A spray boom is raised by a hydraulic cylinder that stands at the foot of the crane's column. Two of these parts, side by side, hold the cylinder's lower pin.

- Datum: the slew axis, and the top of the turntable, which is flat and 317 mm in radius.
- The pin, 25 mm in diameter, lies 300 mm out and 40 mm up.
- The column's front plate starts 248 mm out at the turntable and leans back 20°.
- The cylinder's eye is 25 mm thick and needs 26 mm between the pair.
- The pin is locked by a 20 x 56 x 5 mm keeper on the column side of one lug. Its two M6 screws are 36 mm apart, on a line 19 mm from the pin's axis.
- The cylinder pushes with 44 kN and pulls with 11 kN, leaning 6° to 10° outward.
- Wet, dusty work; 120 a year.

Each lug takes half the push, 22 kN, almost straight down. In 10 mm S355 plate the pin's bearing pressure is 22,000 / (25 × 10) = 88 MPa. The foot, 64 mm long, passes the load to the turntable at 34 MPa on average. The pin stands 20 mm outside the foot's middle, so the outer end carries more: even with no help from the column, 34 + 22,000 × 20 / (10 × 64² / 6) = 99 MPa, well under the plate's yield of 355 MPa.

The plate is laser-cut. Its foot stops at 312 mm, 5 mm inside the turntable's edge, which leaves room for a weld. Its back edge follows the leaning column plate for 95 mm, so the slight backward push goes into the column and doesn't bend the lug.

Round the pin the outline has a 32 mm radius, which leaves 19.5 mm of steel beside the hole. Pulling puts only 5,500 / (2 × 19.5 × 10) = 14 MPa there. The two M6 threads lie on the column side, where the plate is widest. The pair's pin holes are reamed together after welding, so that the pin runs true.

The model, in FreeCAD:

```python
"""Toe lug. It stands on the turntable and leans on the column's front plate."""

import math
import FreeCAD as App
import Part
from FreeCAD import Vector

TABLE_D = 634
COLUMN_TOE = 260
COLUMN_HEAD_R = 75
PIVOT = (-115, 810)
WEB_INSET = 12
TOE_PIN = (300, 40)
PIN_D = 25
KEEPER, KEEPER_PITCH, KEEPER_DEPTH = (20, 56, 5), 36, 3.5
LUG_T = 10
LUG_R = 32


def polar(radius, angle, centre=(0, 0)):
    return centre[0] + radius * math.cos(math.radians(angle)), centre[1] + radius * math.sin(math.radians(angle))


def bearing(a, b):
    """The direction from a to b, in degrees."""
    return math.degrees(math.atan2(b[1] - a[1], b[0] - a[0]))


def tangent(point, centre, radius, side):
    """Where a line from the point touches the circle, on its left (1) or right (-1) as seen from the centre."""
    return polar(radius, bearing(centre, point) + side * math.degrees(math.acos(radius / math.dist(point, centre))), centre)


def keeper_offset(d):
    return d / 2 - KEEPER_DEPTH + KEEPER[0] / 2


def on_face(point):
    """The point (x, z) on the lug's face at -y."""
    return Vector(point[0], -LUG_T / 2, point[1])


def pin_holes(d, angle, centre):
    """A pin's bore, and the two M6 threads of its keeper, which lies toward the angle."""
    keeper = polar(keeper_offset(d), angle, centre)
    holes = [Part.makeCylinder(d / 2, LUG_T, on_face(centre), Vector(0, 1, 0))]
    for side in (-1, 1):
        thread = polar(side * KEEPER_PITCH / 2, angle + 90, keeper)
        holes.append(Part.makeCylinder(6 / 2, LUG_T, on_face(thread), Vector(0, 1, 0)))
    return holes


def column_shoulder():
    return tangent((COLUMN_TOE, 0), PIVOT, COLUMN_HEAD_R, 1)


def column_slope():
    return bearing((COLUMN_TOE, 0), column_shoulder())


heel = (COLUMN_TOE - WEB_INSET, 0)
toe, top = (TABLE_D / 2 - 5, 0), polar(95, column_slope(), heel)
low = on_face(tangent(toe, TOE_PIN, LUG_R, 1))
high = on_face(tangent(top, TOE_PIN, LUG_R, -1))

sides = Part.makePolygon([high, on_face(top), on_face(heel), on_face(toe), low])
nose = Part.Arc(low, on_face((TOE_PIN[0] + LUG_R, TOE_PIN[1])), high).toShape()
profile = Part.Face(Part.Wire(sides.Edges + [nose]))

result = profile.extrude(Vector(0, LUG_T, 0)).cut(pin_holes(PIN_D, 180, TOE_PIN))
Part.show(result)
```
